The idler wheel of a window cleaning robot's belt turns on this fixed axle, which must also let the fitter move the wheel 1.6 mm along the belt to tension it, from outside the housing. Measured from the wheel's middle, the wheel's 10.1 mm bore runs from -6.5 to 6.5 mm, the housing's inner wall offers a flat pad at -6.7, and its outer wall has a 13.06 mm bore from 7.5 to 12.5; an M3 screw through both walls clamps the axle on the centre of that bore. Belt and glass load the wheel with 60 N at 55 rpm, nobody will oil it again, and 200,000 are needed a year.

Tensioning and bearing can be one piece if the axle is an eccentric. The journal stands 0.8 mm off the clamp screw, so half a turn moves the wheel by 1.6 mm. Within 30 degrees of the upright position its height changes by only 0.1 mm.

Sintered bronze, filled with oil, runs without service. The pressure is low: 60 N / (10 x 13 mm) = 0.46 MPa. The journal is 10 mm across and 13.4 long, which leaves the wheel 0.2 mm of end float a side while the screw clamps the axle on the inner pad.

A 13 mm seat turns in the outer wall's bore. Beyond it stands a hexagon for a 10 mm spanner. Journal and hexagon both lie within the seat's outline, so all steps can be pressed along one axis, and the 3.1 mm screw hole with them.

The model, in CadQuery:

```python
"""Idler axle. Oil-filled eccentric, about its clamp screw: the idler's journal, the seat that turns in the cover, and a hexagon for a 10 mm spanner."""

from math import cos, radians
import cadquery as cq

LEAD_IN = 0.4  # chamfer on the journal's inner end, which leads it into the wheel's bore
HOOD_W = 25
HOOD_WALL = 1.8
BUSH_L = 4
BUSH_Z = HOOD_W / 2 - HOOD_WALL
ECCENTRIC = 0.8
IDLER_AXLE_D = 10
IDLER_SEAT_D = 13
IDLER_HEX = 10
IDLER_BORE = 3.1
IDLER_HEAD_Z = 15.2
FLOAT = 0.2  # end float of wheels and gears

HUB_HALF = BUSH_Z - BUSH_L - FLOAT
IDLER_END, IDLER_SEAT_TOP = HUB_HALF + FLOAT, HOOD_W / 2 + FLOAT

lead_in_r = (IDLER_AXLE_D - 0.3) / 2

journal = (
    cq.Workplane("XZ", origin=(0, ECCENTRIC, 0))
    .polyline([
        (0, -IDLER_END),
        (lead_in_r - LEAD_IN, -IDLER_END),
        (lead_in_r, LEAD_IN - IDLER_END),
        (IDLER_AXLE_D / 2, LEAD_IN - IDLER_END),
        (IDLER_AXLE_D / 2, IDLER_END),
        (0, IDLER_END),
    ])
    .close()
    .revolve(360, (0, 0), (0, 1))
)

seat = (
    cq.Workplane("XY", origin=(0, 0, IDLER_END))
    .circle(IDLER_SEAT_D / 2)
    .extrude(IDLER_SEAT_TOP - IDLER_END)
)

head = (
    cq.Workplane("XY", origin=(0, 0, IDLER_SEAT_TOP))
    .polygon(6, IDLER_HEX / cos(radians(30)))
    .extrude(IDLER_HEAD_Z - IDLER_SEAT_TOP)
)

result = (
    journal.union(seat)
    .union(head)
    .faces(">Z")
    .workplane(origin=(0, 0, 0))
    .hole(IDLER_BORE)
)
```
